This is the bladed rotor of a 60 mm server fan that must build 350 Pa at 12,400 rpm in air of up to 60 °C. Measured from the outlet face, it turns in a throat that opens from 57 mm to 57.6 mm diameter at 33.5 mm, above fixed vanes 9 mm high and a motor seat of 16.5 mm radius and 10 mm height, and must stay below the inlet face at 38 mm. It is carried by a shaft with a 3.1 mm head ending at 33.4 mm, and drives through a steel cup, 30 mm in diameter from 11 to 29.5 mm, whose 1 mm end has five 2.2 mm holes at 8 mm radius and five 3.4 mm air holes at 6.2 mm radius between them; the rotor must be balanced in two planes, 200,000 times a year.

The cup fixes the hub: 30 mm plus gripping ribs and a 1.25 mm wall gives 33.6 mm. The rest of the throat is left to five blades.

Each blade spans 64° of its 72° share. The 8° gap lets the mould open straight along the axis, parting along the blades' edges. Blades are 2.4 mm thick at the root and 1.4 mm at the tip, measured along the axis, and clear the throat by about 0.55 to 0.87 mm. At a tip speed of 36 m/s they need a stiff plastic, so the material is PBT-GF30 V0, moulded round the shaft.

Ribs inside the hub grip the cup and stop it at 29.5 mm. Five 2 mm studs pass through its holes and are heat-staked to 3.5 mm heads, which keep the cup in. Five vents line up with the cup's air holes to cool the motor.

Pockets in the hub's front face and rear rim take balancing putty in two planes.

CAD program (FreeCAD, mm):

```python
"""Impeller."""

import math
import FreeCAD as App
import Part
from FreeCAD import Vector

DRAFT = 0.5
LEAN = math.tan(math.radians(DRAFT))
BLADES, TIP_R, HUB_R, HUB_Z, NOSE_R = 5, 28, 16.8, (10.8, 34.5), 4
BLADE_SPAN, BLADE_CAMBER, BLADE_TAPER = 64, 0.3, (0.4, 0.85, 1, 1, 1, 1, 0.95, 0.85, 0.55)
BLADE_ROOT = (15.9, 51.5, 29.6, 12.6)  # radius, angle and height of the leading edge, height of the trailing edge
BLADE_TIP = (28.6, 68.5, 32.4, 15)
BLADE_T = (2.4, 1.4)  # along the axis, at root and tip
HUB_WALL, HUB_TOP, HUB_BOSS_D, HUB_RIB, HUB_GRIP = 1.25, 1.8, 6.4, 1.4, 0.08
VENT_R = 6.2
VENT_D = 3.4
POCKET_R = (9.8, 12.2)
POCKET_H = 0.9
RIM_POCKET_R = 15.95
RIM_POCKET_H = 2
CUP_D = 30
CUP_T = 1
CUP_Z = (11, 29.5)
STUD_R = 8
STUD_D = 2
STUD_BOSS_D = 2.6
HEAD_D = 3.5
HEAD_H = 0.9
SHAFT_Z, SHAFT_CHAMFER, SEAT_D, SEAT_Z = (1.2, 33.4), 0.3, 3.1, 28
MIDSPAN = sum(HUB_Z) / 2


def polar(r, angle, z=0):
    return Vector(r * math.cos(math.radians(angle)), r * math.sin(math.radians(angle)), z)


def turned(outline, seam=0):
    """An outline of (radius, height), revolved about Z; seam: the angle at which its faces close."""
    wire = Part.makePolygon([polar(r, seam, z) for r, z in outline + outline[:1]])
    return Part.Face(wire).revolve(Vector(0, 0, 0), Vector(0, 0, 1), 360)


def around(body, r=0):
    """One copy of the body per blade, at radius r."""
    return [body.translated(Vector(r, 0, 0)).rotated(Vector(0, 0, 0), Vector(0, 0, 1), k * 360 / BLADES) for k in range(BLADES)]


def edges_at(body, z):
    """The edges that lie at height z."""
    return [e for e in body.Edges if all(abs(v.Z - z) < 1e-6 for v in e.Vertexes)]


def blade(under=False):
    """A forward-swept blade, lofted from its leading to its trailing edge; under: the room between it and the hub's rim."""
    sections = []
    for k, taper in enumerate(BLADE_TAPER):
        s = k / (len(BLADE_TAPER) - 1)
        fall = s - BLADE_CAMBER * s * (1 - s)
        root, tip = (polar(r, angle - s * BLADE_SPAN, lead + (trail - lead) * fall) for r, angle, lead, trail in (BLADE_ROOT, BLADE_TIP))
        up = Vector(0, 0, 1) + (tip - root).cross(Vector(0, 0, 1)).normalize() * ((1 - 2 * s) * 4 * LEAN)  # draft on both edges
        if under:
            root, tip = root - (tip - root) * (1 / 20), tip + (tip - root) * (1 / 20)
            floor = HUB_Z[0] - 1  # past the rim, to be trimmed there
            corners = [root, tip, tip - up * (tip.z - floor), root - up * (root.z - floor)]
        else:
            thick, thin = (up * (t * taper / 2) for t in BLADE_T)
            corners = [root + thick, tip + thin, tip - thin, root - thick]
        sections.append(Part.makePolygon(corners + corners[:1]))
    span = turned([(0, 0), (TIP_R + MIDSPAN * LEAN, 0), (TIP_R - MIDSPAN * LEAN, 2 * MIDSPAN), (0, 2 * MIDSPAN)])
    return Part.makeLoft(sections, True, False, False, 8).common(span)


def stud(staked):
    """A boss on one of the hub's ribs, and its stud through the cup's end: heat-staked, or as moulded."""
    seat, inside, r, lean = CUP_Z[1], CUP_Z[1] - CUP_T, STUD_D / 2, 2 * LEAN
    length = HEAD_H * (HEAD_D / STUD_D) ** 2
    end = [(HEAD_D / 2, inside), (HEAD_D / 2, inside - HEAD_H), (0, inside - HEAD_H)] if staked else [(r - (CUP_T + length) * lean, inside - length), (0, inside - length)]
    body = turned([(0, HUB_Z[1] - HUB_TOP), (STUD_BOSS_D / 2 + 0.1, HUB_Z[1] - HUB_TOP), (STUD_BOSS_D / 2, seat), (r, seat), (r - CUP_T * lean, inside), *end])
    return body.makeFillet(0.4, edges_at(body, inside - HEAD_H)) if staked else body


staked = True

rim, top = HUB_Z
bore, grip, ceiling, lean = HUB_R - HUB_WALL, (CUP_D - HUB_GRIP) / 2, top - HUB_TOP, (top - rim) * LEAN

fin = (
    blade(under=True)  # under a blade the hub's draft runs the other way
    .common(turned([(0, rim), (HUB_R + 0.1, rim), (HUB_R + 0.1 + 3 * lean, top), (0, top)], seam=180))
    .fuse(blade())
)

impeller = turned([(0, rim), (HUB_R, rim), (HUB_R - 2 * lean, top), (0, top)])
impeller = impeller.makeFillet(NOSE_R, edges_at(impeller, top))
impeller = impeller.fuse(around(fin))

room = turned([(0, rim), (RIM_POCKET_R, rim), (RIM_POCKET_R - 0.04, rim + RIM_POCKET_H), (bore - 0.04, rim + RIM_POCKET_H), (bore - 2 * lean, ceiling), (0, ceiling)])  # with the rear balancing pockets
room = room.makeFillet(NOSE_R - HUB_WALL, edges_at(room, ceiling))

# ribs that grip the cup, and on which it bottoms
rib_l, rib_h = 13, ceiling - rim + 1
narrowing = rib_h * math.tan(math.radians(1.2 * DRAFT))
rib = Part.makeWedge(
    -rib_l / 2, 0, -HUB_RIB / 2, -HUB_RIB / 2 + narrowing, -rib_l / 2 + narrowing,
    rib_l / 2, rib_h, HUB_RIB / 2, HUB_RIB / 2 - narrowing, rib_l / 2 - narrowing,
)
rib = rib.rotated(Vector(0, 0, 0), Vector(1, 0, 0), -90).translated(Vector(0, 0, ceiling))
ribs = around(rib, bore - 5)

room = (
    room.cut(ribs)
    .fuse(turned([(0, rim), (grip + 0.2, rim), (grip, rim + 0.8), (grip, CUP_Z[1]), (0, CUP_Z[1])], seam=180))
    .cut(turned([(0, CUP_Z[1]), (HUB_BOSS_D / 2, CUP_Z[1]), (HUB_BOSS_D / 2 + 0.1, ceiling), (0, ceiling)]))
)
impeller = impeller.cut(room).fuse(around(stud(staked), STUD_R))

# front balancing pockets
front = Vector(0, 0, top - POCKET_H)
bridge_l = 2 * HUB_RIB + 1
bridge = Part.makeBox(bridge_l, HUB_RIB, POCKET_H, front - Vector(bridge_l / 2, HUB_RIB / 2, 0))
pockets = (
    Part.makeCylinder(POCKET_R[1], POCKET_H, front)
    .cut(Part.makeCylinder(POCKET_R[0], POCKET_H, front))
    .cut(around(bridge, sum(POCKET_R) / 2))
)

# vents: air passes from the hub's rim through the motor
vents = around(Part.makeCylinder(VENT_D / 2, HUB_TOP, polar(VENT_R, 180 / BLADES, ceiling)))

shaft_seat = Part.makeCylinder(SEAT_D / 2, SHAFT_Z[1] - SEAT_Z, Vector(0, 0, SEAT_Z))
shaft_seat = shaft_seat.makeChamfer(SHAFT_CHAMFER, edges_at(shaft_seat, SHAFT_Z[1]))

result = impeller.cut(pockets).cut(vents).cut(shaft_seat).removeSplitter()
Part.show(result)
```
